- Shuts the rear end of a sheet housing over a 1.5 kW motor and its brake, and lets cooling air through.
- Datum: the deck's surface, and the inside face of the housing's inner wall.
- The walls are 233.5 mm apart inside. Their rear edges rise straight to 84 mm, then lean forward by 30 mm up to 197 mm, where they bend into the roof; its top is at 200 mm.
- The brake's release rod, 8 mm thick, comes out through the leaning part 99 mm up. It rests 201 mm from the datum wall and swings 26 mm toward it. The motor slides up to 4 mm up or down to tighten its chain, and takes the rod with it.
- Loads: knocks in handling and on the trailer.
- Rain and hosing; everything inside is sealed on its own.
- 300 a year.

The plate follows the housing's edge, so it needs just one shallow fold, of about 15°. I cut it from 1.5 mm DC01, 233.5 mm wide to fit between the walls, and weld it in. It ends 1 mm above the deck, and its top corners are nipped off where the walls bend into the roof.

Six slots of 150 x 5 mm in the leaning part let air through. Together they open about 45 cm². At 13 mm pitch they leave 8 mm of steel between them.

The release rod has its own slot below the vents. It is 18 mm high, so that the 8 mm rod can follow the motor 4 mm up or down, and 26 mm long between centres to match the swing.

The model, in build123d:

```python
"""Left end plate. X points forward, Y from the inner wall to the outer one, Z up.
The deck's surface is at z = 346, and the inside face of the inner wall at y = 304.5."""

from build123d import *

LEFT, RIGHT = 1, -1
HALF_WIDTH = 538
MOUNT_Y = 340
MOUNT_T = 6
GEARBOX_L = 50
MOTOR_L = 80
GEARBOX_Y = MOUNT_Y + MOUNT_T
MOTOR_Y = GEARBOX_Y + GEARBOX_L
BRAKE_Y = MOTOR_Y + MOTOR_L
RELEASE_AT = 30
HANDLE_SLOT, HANDLE_SLOT_UP = (26, 18), 15.5  # travel and width of its slot in the end plate, and its place up the slope
BAY_TUBE = 40
BAY_Z = 322
BAY_TOP = BAY_Z + BAY_TUBE / 2
DECK_T = 4
DECK_Z = BAY_TOP + DECK_T
SHEET, SHEET_R = 1.5, 1.5
COVER_OUT = HALF_WIDTH + SHEET
COVER_IN = 303
COVER_TOP = 546
COVER_Y = (COVER_OUT + COVER_IN) / 2
COVER_REAR = -712
COVER_KNEE_Z = 430
COVER_REAR_TOP = -682
VENT_L, VENT_W, VENT_PITCH, VENTS = 150, 5, 13, 6
CAMERA_PITCH = 46
CAMERA_HOLE = 12
REAR_CAMERA_AT = (-325, 80)
SMALL_CLINCH_HOLE = 5.4


def side_view(y):
    """The plane at y in which x and z are those of the product; it faces -y."""
    return Plane.XZ.offset(-y)


def strip(points, t, r):
    """Section of a sheet t thick along a centre line, bent with the inside radius r."""
    with BuildSketch() as section:
        with BuildLine():
            FilletPolyline(*points, radius=r + t / 2)
        trace(line_width=t)
    return section.sketch


END_KNEE, END_HEAD = Vector(COVER_REAR + SHEET / 2, COVER_KNEE_Z), Vector(COVER_REAR_TOP + SHEET, COVER_TOP - SHEET - 0.3)
END_SLOPE = END_HEAD - END_KNEE


def on_slope(y, up):
    """The outer face of an end plate's slope, so far above its knee; x runs up the slope."""
    along = Vector(END_SLOPE.X, 0, END_SLOPE.Y).normalized()
    return Plane(Vector(END_KNEE.X, y, END_KNEE.Y) + along * up, x_dir=along, z_dir=(-along.Z, 0, along.X)).offset(SHEET / 2)


def camera_holes():
    with BuildSketch() as holes:
        Circle(CAMERA_HOLE / 2)
        with GridLocations(CAMERA_PITCH, 0, 2, 1):
            Circle(SMALL_CLINCH_HOLE / 2)
    return holes.sketch


side = LEFT

width, (travel, slot) = HALF_WIDTH - COVER_IN - SHEET, HANDLE_SLOT
with BuildPart() as plate:
    extrude(side_view(side * COVER_Y) * strip([(END_KNEE.X, DECK_Z + 1), END_KNEE, END_HEAD], SHEET, SHEET_R), amount=width / 2, both=True)
    with BuildSketch(on_slope(side * COVER_Y, END_SLOPE.length)):
        with Locations((4 - END_SLOPE.length / 2, 0)), GridLocations(VENT_PITCH, 0, VENTS, 1):
            SlotOverall(VENT_L, VENT_W, rotation=90)
        with GridLocations(0, width, 1, 2):
            RegularPolygon(SHEET_R, 4)  # clears the cover's bends
    with BuildSketch(on_slope(side * (BRAKE_Y + RELEASE_AT - travel / 2), HANDLE_SLOT_UP)):
        SlotCenterToCenter(travel, slot, rotation=90)  # for the brake's handle
    if side == RIGHT:
        with BuildSketch(on_slope(*REAR_CAMERA_AT)):
            add(camera_holes())
    extrude(amount=-SHEET, mode=Mode.SUBTRACT)

result = plate.part
```
